Design the bracket that hangs a stepper motor behind the base of a bench mill, in line with the table's drive screw. The table also ends its rearward travel against it.

All heights are from the bench:

- Screw axis at 48 mm.
- The base's rear member is 30 mm high, with a flat rear face. A level slot at 15 mm, 8.2 mm wide, takes M6 nuts.
- The motor is 42.3 mm square, with a 22 x 2 mm pilot and four M3 holes on a 31 mm square. Its screws have 7 mm washers, and head and washer are 2.9 mm high. It weighs 0.4 kg and gets warm.
- The table's rear edge, from 63.5 to 78.5 mm, must meet the bracket in the plane of the member's rear face, with up to 155 N.
- Nothing may touch the bench.

Two a year.

The stop load sets the strength. With 155 N near the top edge, 63 mm above the bolts, the moment is 9,800 N mm. I make the plate 52 mm wide and 10 mm thick. Beside the two bolt holes 39 mm of width is left, so the stress is 9,800 / (39 x 10² / 6) = 15 MPa. Solid ASA, printed flat so that its layers run along the bend, carries that for an occasional hit and stands the motor's warmth.

The plate runs from 2 mm above the bench to 78 mm, high enough to meet the table's edge. The top edge dips by 3 mm in the middle.

The lower motor screws are at 32.5 mm, so their washers reach down to 29 mm, behind the 30 mm member. I sink all four heads 2.9 mm, and the plate lies flat. A tongue between the M6 bolts, which are 28 mm apart, keeps it level.

CAD program (CadQuery, mm):

```python
"""Y motor plate. The origin is on the screw's axis, 48 mm above the bench, in the face that carries the motor; y points up and z toward the base."""

import cadquery as cq

GRID = 30
TONGUE_LENGTH, TONGUE_WIDTH, TONGUE_HEIGHT = 15, 7.8, 1.5  # locates a printed piece in a slot
CLEAR = {3: 3.4, 4: 4.5, 5: 5.5, 6: 6.6}
LEAD_IN = 0.5
Y_SCREW = 10
PILLOW = {8: (15, 55, 42, 13, 5, 30, 22, 5.5), 10: (18, 67, 53, 16, 6, 35, 26, 7)}  # KP08, KP000: centre height, foot, holes, width, foot height, ring, insert, hole
MOTOR_HOLES = 31
PLATE, PLATE_BORE, PLATE_RADIUS, PLATE_BOLTS, PLATE_SINK, PLATE_SEAT = 10, 22.5, 6, 28, 2.9, 7.5
Y_PLATE_WIDTH, Y_PLATE_TOP, Y_PLATE_BOTTOM, Y_PLATE_DIP = 52, 30, 46, 3
Y_SCREW_Z = GRID + PILLOW[Y_SCREW][0]


def tongue():
    """Stands on z = 0 and enters a profile's slot that runs along x."""
    foot, top = TONGUE_WIDTH / 2, TONGUE_WIDTH / 2 - TONGUE_HEIGHT
    return (
        cq.Workplane("YZ")
        .polyline([(-foot, 0), (foot, 0), (top, TONGUE_HEIGHT), (-top, TONGUE_HEIGHT)])
        .close()
        .extrude(TONGUE_LENGTH / 2, both=True)
    )


def motor_plate(blank, bolts):
    """The motor sits on z = 0; the opposite face, z = PLATE, lies on a profile whose slot runs along x through the bolts."""
    return (
        blank
        .copyWorkplane(cq.Workplane("XY", origin=(0, 0, PLATE)))
        .hole(PLATE_BORE)
        .edges(cq.selectors.NearestToPointSelector((0, 0, 0)))
        .chamfer(LEAD_IN)
        .copyWorkplane(cq.Workplane("XY", origin=(0, 0, PLATE)))
        .rarray(MOTOR_HOLES, MOTOR_HOLES, 2, 2)
        .cboreHole(CLEAR[3], PLATE_SEAT, PLATE_SINK)
        .union(tongue().translate((0, bolts, PLATE)))
        .copyWorkplane(cq.Workplane("XY", origin=(0, bolts, PLATE)))
        .pushPoints([(-PLATE_BOLTS / 2, 0), (PLATE_BOLTS / 2, 0)])
        .hole(CLEAR[6])
    )


dip = cq.Workplane("XY").center(0, 2 * Y_PLATE_TOP - Y_PLATE_DIP).circle(Y_PLATE_TOP).extrude(PLATE)

blank = (
    cq.Workplane("XY")
    .center(0, (Y_PLATE_TOP - Y_PLATE_BOTTOM) / 2)
    .rect(Y_PLATE_WIDTH, Y_PLATE_TOP + Y_PLATE_BOTTOM)
    .extrude(PLATE)
    .edges("|Z")
    .fillet(PLATE_RADIUS)
    .cut(dip)
    .edges("|Z")
    .filter(lambda e: abs(e.Center().x) < MOTOR_HOLES / 2)
    .fillet(10)
)

result = motor_plate(blank, GRID / 2 - Y_SCREW_Z)
```
